All motor power enters the robot through one box at the rear of its base. The box closes against an upright steel plate, flat for 100 mm either side of the centre line, with M5 threads 97 mm to each side and 60 mm above and below centre. The plate is 5 mm thick, and a gasket squeezed to 1.2 mm lies between. Another box starts 75 mm above centre.

Fit these: a heavy-duty socket, cut-out 112 by 36 mm, four M4 at 130 by 32 mm, reaching 14 mm inside; an air coupling with M16 x 1.5 thread; a signal socket and a spare, both M20 x 1.5; and an M5 earth screw inside. The cables need 60 mm between plate and socket. It must keep out dust and splashes, IP64, and survive a knock from a pallet truck. 800 a year.

A knock and three threaded ports speak against thin sheet, so the box is cast in A356 with 5 mm walls. It is 220 by 146 mm, 2 mm short of the next box, and 83 mm deep. That leaves 69 mm behind the socket.

The plate is flat only to 100 mm either side, so a lip inside the rim widens the sealing land inward to 89 mm. The four screws then pass through solid corner posts. Their heads sink 30 mm deep, so M5 x 60 screws reach the plate instead of ones longer than the box is deep.

The socket goes in the back. The three ports sit in one side wall, each on an inside boss that gives 9 mm of thread. The earth screw has its own boss, so its hole stays blind and can't leak.

It is cast rim up with 1.2° of draft, then milled on rim, back and ports, and painted. The earth screw's boss is masked, as its terminal needs bare metal.

CAD program (CadQuery, mm):

```python
"""Motor box. It lies with its rim at z = 0 and its back at +z; x = y = 0 is the brief's centre, and y points down on the robot."""

import cadquery as cq

DRAFT = 2
LEAD_IN = 0.5
MOUNT_HALF = 110
BOX_DEPTH = 83
BOX_HEIGHT = 146
BOX_WALL = 5
BOX_MOUTH = 90
BOARD_SEAT = 68


def grid(xs, ys):
    return [(x, y) for x in xs for y in ys]


BOX_HOLES = grid((-97, 97), (-60, 60))
BOX_RIM = (0, 0, -2)
BOX_GRIP = 53
HAN_SCREWS = grid((-65, 65), (-16, 16))  # size 24 B bulkhead housing
AIR_PORT, USER_PORT, SPARE_PORT = (12, 58), (41, 26), (-32, 42)
PORTS = [(AIR_PORT, 16), (USER_PORT, 20), (SPARE_PORT, 20)]
BOX_EARTH = (72, -42)
EARTH_SIZE, EARTH_PITCH, EARTH_DEPTH = 5, 0.8, 9


def box_core():
    """The room between the four corner posts."""
    a, b, c, d = MOUNT_HALF - BOX_WALL, BOX_HEIGHT / 2 - BOX_WALL, BOX_MOUTH, 53
    half = [(a, d), (c, d), (c, b), (-c, b), (-c, d), (-a, d)]
    points = half + [(-x, -y) for x, y in half]
    room = cq.Sketch().polygon(points + points[:1]).vertices().fillet(6)
    return (
        cq.Workplane("XY", origin=BOX_RIM)
        .placeSketch(room)
        .extrude(BOX_DEPTH + 2 - BOX_WALL, taper=1.2)
        .faces(">Z")
        .edges()
        .fillet(3)
    )


def box_casting():
    outside = cq.Sketch().rect(2 * MOUNT_HALF, BOX_HEIGHT).vertices().fillet(9)
    box = (
        cq.Workplane("XY", origin=BOX_RIM)
        .placeSketch(outside)
        .extrude(BOX_DEPTH + 2, taper=1.2)
        .faces(">Z")
        .edges()
        .fillet(4)
        .cut(box_core())
    )

    inner, outer = BOX_MOUTH - 1, MOUNT_HALF - 4
    middle = (inner + outer) / 2
    rim_pads = (
        cq.Workplane("XY", origin=BOX_RIM)
        .pushPoints([(-middle, 0), (middle, 0)])
        .rect(outer - inner, BOX_HEIGHT - 8)
        .extrude(8)
    )
    earth_boss = (
        cq.Workplane(cq.Plane((*BOX_EARTH, BOX_DEPTH - 2), (1, 0, 0), (0, 0, -1)))
        .circle(1.5 * EARTH_SIZE)
        .extrude(BOX_DEPTH - 2 - BOARD_SEAT, taper=4)
    )
    box = box.union(rim_pads).union(earth_boss)

    for spot, _ in PORTS:
        port_boss = (
            cq.Workplane("YZ", origin=(4 - MOUNT_HALF, 0, 0))
            .center(*spot)
            .circle(15.5)
            .extrude(7, taper=DRAFT)
        )
        box = box.union(port_boss)
    return box


# the rim is faced, then the back is drilled
box = (
    box_casting()
    .cut(cq.Workplane("XY").rect(230, 156).extrude(-6))
    .faces(">Z")
    .workplane(origin=(0, 0, BOX_DEPTH))
    .pushPoints(BOX_HOLES)
    .cskHole(10, 10 + 2 * LEAD_IN, 90, depth=BOX_DEPTH - BOX_GRIP)
    .pushPoints(BOX_HOLES)
    .hole(6)
    .pushPoints(HAN_SCREWS)
    .hole(4, BOX_WALL + 1)
)

# opening for the bulkhead housing
pocket = (
    cq.Workplane("XY", origin=(0, 0, BOX_DEPTH))
    .rect(112, 36)
    .extrude(-(BOX_WALL + 1))
    .edges("|Z")
    .fillet(5.5)
)
box = box.cut(pocket)

# ports: a flat seat on the drafted wall and a threaded hole through the boss
for spot, d in PORTS:
    port = cq.Workplane("YZ", origin=(2 - MOUNT_HALF, 0, 0)).center(*spot)
    box = box.cut(port.circle((d + 10) / 2).extrude(-6))
    box = box.cut(port.circle(d / 2).extrude(10))

# earth screw: thread, then the core hole beyond it
earth = cq.Workplane("XY", origin=(*BOX_EARTH, BOARD_SEAT))
thread = earth.circle(EARTH_SIZE / 2).extrude(EARTH_DEPTH)
core = earth.circle((EARTH_SIZE - EARTH_PITCH) / 2).extrude(EARTH_DEPTH + 2.5 * EARTH_PITCH)

result = box.cut(thread).cut(core)
```
